- Joins a removable electronics housing and a wrist strap to the back of a cloth glove. No tools, no rattle.
- Datum: front middle of the housing's top; x toward the little finger, y toward the fingers, z outward.
- Housing: underside z −20.7, rear wall y −49.7. Recesses in its top at x ±15.7, floor z −2.1, run back 6.2 mm and taper from 5.5 to 4 mm. Toes 6 mm wide at (±17, −35) point forward 3 mm from legs 1.6 mm thick, tops at z −21.8. It slides on forward.
- Cables leave its front, 7 mm wide, at x −20, −8.8, 8.8 and 20.4.
- A tracker slides on from the front within x ±10, underside z −1.8.
- Two foam pads, 5 × 16 × 1.5 mm, at (±13.5, −20), squeezed to 1 mm.
- Strap, 20 mm wide: one end sewn on the thumb side, falling 25°; the other adjustable, opposite.
- Glove surface: z −22.7.
- Loads: 50 N down, 18 N up including the pads.
- Sweat, washing. 2,000 a year.

Sewing, a snap and washing in one part suit nylon, injection moulded at 1.7 mm. Grooves thin it to a 0.9 mm web where the needle goes through.

Two posts, 3.1 mm wide at x ±14.4, rise between the cables. They carry hooks that taper from 5.3 to 3.8 mm and so centre the housing as it slides home. The bar joining them has its top at z −2.0, 0.2 mm below the tracker's underside: level with it, at z −1.8, there would be no clearance, and a bar moulded slightly high would stop the tracker. Keyholes with 0.8 mm ledges hold the toes. Pad seats 0.7 mm deep leave the 1 mm of height required.

At the rear a tongue, 16 mm wide and 1 mm thick, carries a 0.8 mm barb behind the housing. It is free over 10.8 mm; pressing its tab down by the barb's height strains the root by about 0.9%, which nylon bears repeatedly.

The wings fall with the hand. One takes the sewn strap end, the other has a 2.4 × 22 mm slot to draw the strap through. Openings beneath the hooks let the mould form them without a slide.

The model, in CadQuery:

```python
"""Mounting plate. The module is the housing; the flap is the strap's sewn end, which a press stud joins to the rest."""

import math
import cadquery as cq


def block(x, y, z):
    """A box between the given limits."""
    return cq.Workplane("XY").box(x[1] - x[0], y[1] - y[0], z[1] - z[0], centered=False).translate((x[0], y[0], z[0]))


def rounded(corners):
    """A flat face through (x, y, radius) corners."""
    points = [c[:2] for c in corners]
    outline = cq.Sketch().polygon(points + points[:1])
    for x, y, radius in corners:
        if radius:
            outline = outline.vertices(cq.selectors.NearestToPointSelector((x, y, 0))).fillet(radius).reset()
    return outline


def pos(x, y=0, z=0):
    return cq.Location(cq.Vector(x, y, z))


def turn_y(angle):
    return cq.Location(cq.Vector(0, 0, 0), cq.Vector(0, 1, 0), angle)


def turn_z(angle):
    return cq.Location(cq.Vector(0, 0, 0), cq.Vector(0, 0, 1), angle)


MODULE = cq.Plane((-1, -38, 77.3), (1, 0, 0), (0, -1, 0))
TO_MODULE = cq.Location(MODULE).inverse
CREST, CREST_TAPER, FACET = 16, 8, 24  # half width of the flat top at the front, its taper, and the fall of the side facets
SLOT_DEPTH = 1.8
HOOK_X, HOOK_ROOT, HOOK_NOSE, HOOK_LENGTH, HOOK_UNDER = 15.7, 5.3, 3.8, 6, -2.1  # the hooks taper, and so centre the module as it slides home
POST_X, POST_WIDTH, POST_FRONT = 14.4, 3.1, 2.6  # the posts that carry bar and hooks stand between the cables
PLAY, SEAT_PLAY = 0.2, 0.1  # between two moulded pieces, and at the flanks of hooks and feet
BOTTOM = -20.7
TRAY_REAR = -49.7
FEET, FOOT_WIDTH, FOOT_LEG, FOOT_TOE, LEAD_IN = [(side * 17, -35) for side in (-1, 1)], 6, 1.6, 3, 1
PLATE_TOP, PLATE_THICK, PLATE_FRONT, LEDGE = BOTTOM - 0.3, 1.7, 7, 0.8
SEAT_PADS = [(side * 13.5, -20) for side in (-1, 1)]
SEAT_PAD_PLAN = (5, 16, 1.5)
SEAT_SINK = 0.7
SLIDE_ON = HOOK_LENGTH + 0.6  # how far the module slides forward on its plate
TONGUE_WIDTH, TONGUE_ROOT, TONGUE_THICK, BARB, TONGUE_TAB = 16, -39, 1, 0.8, 6  # 3.3 N on its tab frees the module, at 1% of strain
STITCH_GROOVE, STITCH_WEB, STITCH_FIELD, WING_STITCH, LUG_STITCH = 1.6, 0.9, ((-3, -19.5), 44, 22, 3), 33.5, ((27, -16), 18)
WING_LEAN, WING_ROOT, WING_EDGE, WING_FALL, WING_MIDDLE, WING_WIDTH = 17, 20, 38, 25, 43.5, 25
LUG_SLOT, LUG_WIDTH = (2.4, 22), 30  # the other wing has a slot, through which the strap is drawn tight
STRAP_WIDTH, WEBBING = 20, 1.0
STUD_GAP = 2.9
FLAP = [(12.2, 45, 2, -32), (10.2, 27, 10, -30), (9, 0, 0, 0)]
FLAP_START, FLAP_ASIDE, FLAP_TURN, STRAP_TURN = 27.5, -4.5, 32, -19.5  # the flap's place on the wing, and the strap's turn about the stud
STRAP = [(6, 70, 6, -6), (4, 18.5, 90, -17), (14, 26.5, 40, 17.5), (4, 61.5, 7, 21), (17.5, 64, 2, 17), (5.5, -180, 1, 0), (5.5, -64, 5, -17), (17.5, 0, 0, 0)]
FOLD_GAP = 2


def tan(angle):
    return math.tan(math.radians(angle))


def above(plane):
    """All that lies over a plane."""
    return cq.Workplane(plane).rect(500, 500).extrude(300)


def facet(side):
    slope = tan(CREST_TAPER) * tan(FACET)
    return cq.Plane((side * CREST, 0, 0), (0, 1, slope), (side * tan(FACET), -slope, 1))


def upright(face, z0, z1):
    """A prism over a face that is drawn at z0."""
    return cq.Workplane("XY", origin=(0, 0, z0)).placeSketch(face).extrude(z1 - z0)


def upright_rect(at, width, length, radius, z0, z1):
    """A prism over a rectangle with round corners."""
    return cq.Workplane("XY", origin=(*at, z0)).rect(width, length).extrude(z1 - z0).edges("|Z").fillet(radius)


def hook_plan(side):
    stations = ((HOOK_ROOT, POST_FRONT, 0), (HOOK_ROOT, 0, 0), (HOOK_NOSE, -HOOK_LENGTH, 0.8))
    left, right = [[(side * HOOK_X + way * width / 2, y, radius) for width, y, radius in stations] for way in (-1, 1)]
    return rounded(left + right[::-1])


WING_AXES = pos(0, MODULE.origin.y - PLATE_TOP, 0) * turn_y(-WING_LEAN) * pos(-WING_ROOT, 0, WING_MIDDLE)
WING = WING_AXES * cq.Location(cq.Plane((0, 0, 0), (-1, 0, 0), (0, -1, 0))) * turn_y(WING_FALL)  # the wing's top face, x outward
FLAP_PLACE = WING * pos((FLAP_START - WING_ROOT) / math.cos(math.radians(WING_FALL)), FLAP_ASIDE) * turn_z(FLAP_TURN)


def chain(steps):
    """For each step: the places where its bend begins and ends, whose y lies along the bend's axis."""
    here, bends = cq.Location(), []
    for length, angle, radius, skew in steps:
        start = here * pos(length) * turn_z(skew)
        pivot = -radius if angle > 0 else radius + WEBBING
        drift = -math.radians(abs(angle)) * (radius + WEBBING / 2) * tan(skew)
        end = start * pos(0, drift, pivot) * turn_y(angle) * pos(0, 0, -pivot)
        bends.append((start, end))
        here = end * turn_z(-skew)
    return bends


STUD = FLAP_PLACE * chain(FLAP)[-1][0]  # the middle of the press stud, on the flap's underside
STRAP_PLACE = STUD * pos(0, 0, -STUD_GAP - WEBBING) * turn_z(STRAP_TURN)
FOLD = [angle for _, angle, _, _ in STRAP].index(-180)
LUG, LUG_EDGE = [TO_MODULE * STRAP_PLACE * place * pos(0, 0, WEBBING + FOLD_GAP / 2) for place in (chain(STRAP)[FOLD][0], chain(STRAP)[FOLD - 1][1])]


def deck(drop):
    """All that lies under the mounting plate's top, lowered by drop: a saddle, whose wings fall with the back of the hand."""
    solid = block((-90, 75), (-95, 30), (-60, PLATE_TOP - drop))
    for wing in (TO_MODULE * WING, pos(0, 0, PLATE_THICK / 2) * LUG):
        solid = solid.cut(above(cq.Plane(pos(0, 0, -drop) * wing)))
    return solid


def hook_cores():
    """The openings under hooks and bar through which the mould reaches them."""
    def core(left, right, rear, front, top, lean):
        z = PLATE_TOP - PLATE_THICK - 1
        width, length = right - left, front - rear
        return (
            cq.Workplane("XY", origin=((left + right) / 2, (rear + front) / 2, z))
            .rect(width + 2 * lean, length + 2 * lean)
            .workplane(offset=top - z)
            .rect(width, length)
            .loft(ruled=True)
        )

    reach, inner, outer = HOOK_X + HOOK_ROOT / 2, POST_X - POST_WIDTH / 2, POST_X + POST_WIDTH / 2
    gates = [core(left, right, -1, POST_FRONT, HOOK_UNDER, 0.2) for left, right in ((-reach, -outer), (-inner, inner), (outer, reach))]
    return [core(-reach, reach, -HOOK_LENGTH - 0.5, PLAY, HOOK_UNDER, 0.3), *gates]


def hook_ramp(side):
    """The lead-in under each hook's nose."""
    return (
        cq.Workplane("YZ", origin=(side * HOOK_X - HOOK_ROOT / 2, 0, 0))
        .polyline([(-HOOK_LENGTH - 0.3, HOOK_UNDER), (1.5 - HOOK_LENGTH, HOOK_UNDER), (-HOOK_LENGTH - 0.3, HOOK_UNDER + 0.55)])
        .close()
        .extrude(HOOK_ROOT)
    )


def on(place, along, across):
    return (place * pos(along, across)).toTuple()[0][:2]


def on_wing(out, across):
    return (TO_MODULE * WING_AXES * pos(WING_ROOT - out, 0, across)).toTuple()[0][:2]


def plate_hollows():
    """The stitch grooves on the back and on each wing, and the seats of the two pads."""
    at, width, length, radius = STITCH_FIELD
    track = upright_rect(at, width + STITCH_GROOVE, length + STITCH_GROOVE, radius + STITCH_GROOVE / 2, -40, BOTTOM).cut(
        upright_rect(at, width - STITCH_GROOVE, length - STITCH_GROOVE, radius - STITCH_GROOVE / 2, -40, BOTTOM))
    seam = [(*on_wing(WING_STITCH + out * STITCH_GROOVE / 2, side * (STRAP_WIDTH / 2 - 0.5)), 0.5) for out, side in ((-1, -1), (1, -1), (1, 1), (-1, 1))]
    lug_seam = cq.Workplane("XY", origin=(*LUG_STITCH[0], -40)).rect(STITCH_GROOVE, LUG_STITCH[1]).extrude(BOTTOM + 40)
    web = deck(PLATE_THICK - STITCH_WEB)
    grooves = [groove.cut(web) for groove in (track, upright(rounded(seam), -40, BOTTOM), lug_seam)]
    seats = [upright_rect(pad, *[size + 2 * PLAY for size in SEAT_PAD_PLAN], PLATE_TOP - SEAT_SINK, BOTTOM) for pad in SEAT_PADS]
    return grooves + seats


def keyhole(x, y):
    """It takes a foot that comes down a little aside, and narrows to its ledge."""
    rear = y - FOOT_LEG - SLIDE_ON - LEAD_IN
    left, right = [[(x + way * (FOOT_WIDTH / 2 + more), at, 0) for more, at in ((LEAD_IN, rear), (LEAD_IN, y - 3), (SEAT_PLAY, y - 1), (SEAT_PLAY, y + PLAY))] for way in (-1, 1)]
    under = block((x - FOOT_WIDTH / 2 - SEAT_PLAY, x + FOOT_WIDTH / 2 + SEAT_PLAY), (y, y + FOOT_TOE + PLAY), (-30, PLATE_TOP - LEDGE))
    return upright(rounded(left + right[::-1]), -30, BOTTOM).union(under)


def tongue_tab():
    """The barb, which stops the module sliding back, and the tab behind it on which a finger presses."""
    face, under = TRAY_REAR - SEAT_PLAY, PLATE_TOP - TONGUE_THICK
    return (
        cq.Workplane("YZ")
        .polyline([(face, under), (face, BOTTOM + BARB), (face - 1, BOTTOM + BARB), (face - TONGUE_TAB, BOTTOM + 0.2),
                   (face - TONGUE_TAB, under + 0.5), (face - 2, under)])
        .close()
        .extrude(TONGUE_WIDTH / 2, both=True)
    )


half, rear = WING_WIDTH / 2, TRAY_REAR - 1
lug = [(*on(LUG_EDGE, -1, side * LUG_WIDTH / 2), 2) for side in (-1, 1)]
plan = [(-21, PLATE_FRONT, 2), (-29, -4, 4), (*on_wing(WING_ROOT + 2, half + 2), 3), (*on_wing(WING_EDGE, half), 2), (*on_wing(WING_EDGE, -half), 2),
        (*on_wing(WING_ROOT - 3, -half), 5), (-14, rear, 3), (16, rear, 3), *sorted(lug, key=lambda corner: corner[1]), (30, -20, 3), (30, -6, 4), (21, PLATE_FRONT, 2)]
plate = upright(rounded(plan), -40, PLATE_TOP).intersect(deck(0)).cut(deck(PLATE_THICK))

slot = [(*on(LUG, 0.3 + along * LUG_SLOT[0], side * LUG_SLOT[1] / 2), 0.8) for along, side in ((0, -1), (1, -1), (1, 1), (0, 1))]
plate = plate.cut(upright(rounded(slot), -40, BOTTOM))
for hollow in plate_hollows():
    plate = plate.cut(hollow)

for side in (-1, 1):  # posts
    post = (
        cq.Workplane("XY", origin=(side * POST_X, 2.6, PLATE_TOP - 1))
        .rect(POST_WIDTH + 0.4, 4.8)
        .workplane(offset=HOOK_UNDER - PLATE_TOP + 1)
        .moveTo(0, (PLAY + POST_FRONT) / 2 - 2.6)
        .rect(POST_WIDTH, POST_FRONT - PLAY)
        .loft(ruled=True)
    )
    plate = plate.union(post)
for core in hook_cores():
    plate = plate.cut(core)
for side in (-1, 1):
    hook = upright(hook_plan(side), HOOK_UNDER, 0).cut(above(facet(side)))
    plate = plate.union(hook.cut(hook_ramp(side)))
plate = plate.union(block((-POST_X, POST_X), (PLAY + 0.1, POST_FRONT), (-SLOT_DEPTH - 2.6, -SLOT_DEPTH - PLAY)))  # the bar between them, clear of the tracker

for at in FEET:
    plate = plate.cut(keyhole(*at))

half = TONGUE_WIDTH / 2  # the sprung tongue
plate = plate.cut(block((-half, half), (-60, TONGUE_ROOT), (-30, PLATE_TOP - TONGUE_THICK)))
for side in (-1, 1):
    plate = plate.cut(block(sorted((side * half, side * (half + 1.2))), (-60, TONGUE_ROOT), (-30, BOTTOM)))
plate = plate.union(tongue_tab())

result = plate
```
